Job: hold a standard hobby servo in a robot arm and give its joint a second support behind the case. Origin: the middle of the case, at the underside of its lugs. x runs along the case, z toward the output.

Servo: 40.6 x 19.8 mm, reaching to z = -26.6. Its lugs have four holes on 48 x 10 mm. The output axis is 10.2 mm off the middle, to one end in some places and to the other in others.

Neighbours:
- A pivot screw, M3, on the output axis. Its bearing and shim end at z = -30.9, and it needs a fixed thread.
- The next link, on two M3 screws at x = 25.6 or -25.6 and z = -8.5 and -18.5, on a flat face along the case.

Loads: 1.05 N m about the output, and 15 N at the pivot in any direction, acting at z = -33.

The servo must go in from one open side. Dry air; 200 a year.

One sheet can do all this: a back along the case, two tabs under the lugs and a foot behind the servo, bent toward the same side. The other side stays open for the servo. It is 1.2 mm aluminium 5052-H32, cut by laser and bent.

The foot's outer face is at z = -30.9, which leaves 3.1 mm behind the case for a press nut. There is a 4.2 mm hole for that nut at x = 10.2 and at -10.2, so one piece serves either hand. The back has its end holes at both ends for the same reason.

The tabs start at x = ±20.8, half a millimetre clear of the case, and are 8.2 mm wide. Their roots are the weak place: 15 N at the pivot, 33 mm away, gives 495/(2 x 8.2 x 1.2²/6) = 126 MPa, against a yield of about 190. The 1.05 N m puts only 1,050/48 = 22 N on each pair of lug screws.

Round-ended slots 2.4 mm wide part the tabs from the flat lip between them, so that the bends don't tear.

CAD program (FreeCAD, mm):

```python
"""Servo bracket. Back, foot and two tabs; z = 0 on the tabs, where the servo's lugs lie."""

import FreeCAD as App
import Part
from FreeCAD import Vector

M2_HOLE = 2.3
M3_HOLE = 3.3
L1 = 70
SERVO_OFFSET = 10.2
LUG_PITCH = (48, 10)
SHEET, BEND_R = 1.2, 1.2
PATTERN_BORE, PATTERN_CIRCLE = 8, 16.7  # servo bracket hole pattern
BRACKET_L, BRACKET_BACK, BRACKET_FOOT_Z, BRACKET_LIP_Z, BRACKET_END_Z = 58, 13, -30.9, 5.5, -27
BRACKET_FOOT_L, BRACKET_FOOT_REACH, BRACKET_TAB_START, BRACKET_TAB_REACH = 45, 12.5, 20.8, 10
BRACKET_RELIEF_W, BRACKET_RELIEF_Z, BRACKET_PATTERN_Z = 2.4, -3.2, -8.5
BRACKET_END_HOLE_X = L1 - 2 * SERVO_OFFSET - LUG_PITCH[0] / 2
BRACKET_END_HOLE_Z = BRACKET_PATTERN_Z - LUG_PITCH[1] / 2  # middle of the pair, at the pitch of the servo's lugs
CLINCH_HOLE = 4.2


def bracket_back_holes():
    """Place along the servo, height and diameter of each hole in the back of the servo bracket."""
    half = PATTERN_CIRCLE / 2
    holes = [(s * half, BRACKET_PATTERN_Z, PATTERN_BORE) for s in (-1, 1)]
    holes += [(k * PATTERN_CIRCLE, BRACKET_PATTERN_Z, M2_HOLE) for k in (-1, 0, 1)]
    holes += [(s * half, BRACKET_PATTERN_Z + t * half, M2_HOLE) for s in (-1, 1) for t in (-1, 1)]
    return holes + [(s * BRACKET_END_HOLE_X, BRACKET_END_HOLE_Z + t * LUG_PITCH[1] / 2, M3_HOLE) for s in (-1, 1) for t in (-1, 1)]


def rounded_block(y, z, width, height, radius):
    """Block as long as the bracket, with its two long edges at y rounded."""
    block = Part.makeBox(BRACKET_L, width, height, Vector(-BRACKET_L / 2, y, z))
    edges = [e for e in block.Edges if abs(e.CenterOfMass.x) < 0.01 and abs(e.CenterOfMass.y - y) < 0.01]
    return block.makeFillet(radius, edges)


def back_hole(x, z, d):
    """Cylinder through the back of the bracket."""
    return Part.makeCylinder(d / 2, SHEET, Vector(x, back, z), Vector(0, 1, 0))


back, outer = -BRACKET_BACK, BEND_R + SHEET

# foot, back and tab
bracket = rounded_block(back, BRACKET_FOOT_Z, BRACKET_FOOT_REACH - back, -BRACKET_FOOT_Z, outer)
bracket = bracket.cut(rounded_block(back + SHEET, BRACKET_FOOT_Z + SHEET, 40, -BRACKET_FOOT_Z - 2 * SHEET, BEND_R))
bracket = bracket.cut(Part.makeBox(BRACKET_L, 40, 40, Vector(-BRACKET_L / 2, BRACKET_TAB_REACH, -outer)))

# between the tabs
bracket = bracket.cut(Part.makeBox(2 * BRACKET_TAB_START, 40, 10, Vector(-BRACKET_TAB_START, -20, BRACKET_RELIEF_Z)))

# the lip stays flat
lip_x = BRACKET_TAB_START - BRACKET_RELIEF_W
lip = Part.makeBox(2 * lip_x, SHEET, BRACKET_LIP_Z - BRACKET_RELIEF_Z, Vector(-lip_x, back, BRACKET_RELIEF_Z))
bracket = bracket.fuse(lip).removeSplitter()

# round ends of the bend reliefs
for s in (-1, 1):
    bracket = bracket.cut(back_hole(s * (BRACKET_TAB_START - BRACKET_RELIEF_W / 2), BRACKET_RELIEF_Z, BRACKET_RELIEF_W))

# beside the foot
for s in (-1, 1):
    x = s * (BRACKET_FOOT_L / 2 + 5)
    bracket = bracket.cut(Part.makeBox(10, 40, 10, Vector(x - 5, -20, BRACKET_END_Z - 10)))

holes = [back_hole(x, z, d) for x, z, d in bracket_back_holes()]
holes += [
    Part.makeCylinder(M3_HOLE / 2, SHEET, Vector(s * LUG_PITCH[0] / 2, t * LUG_PITCH[1] / 2, -SHEET))
    for s in (-1, 1)
    for t in (-1, 1)
]
# a pivot at either end serves either hand
holes += [Part.makeCylinder(CLINCH_HOLE / 2, SHEET, Vector(s * SERVO_OFFSET, 0, BRACKET_FOOT_Z)) for s in (-1, 1)]
bracket = bracket.cut(holes)

result = bracket
Part.show(result)
```
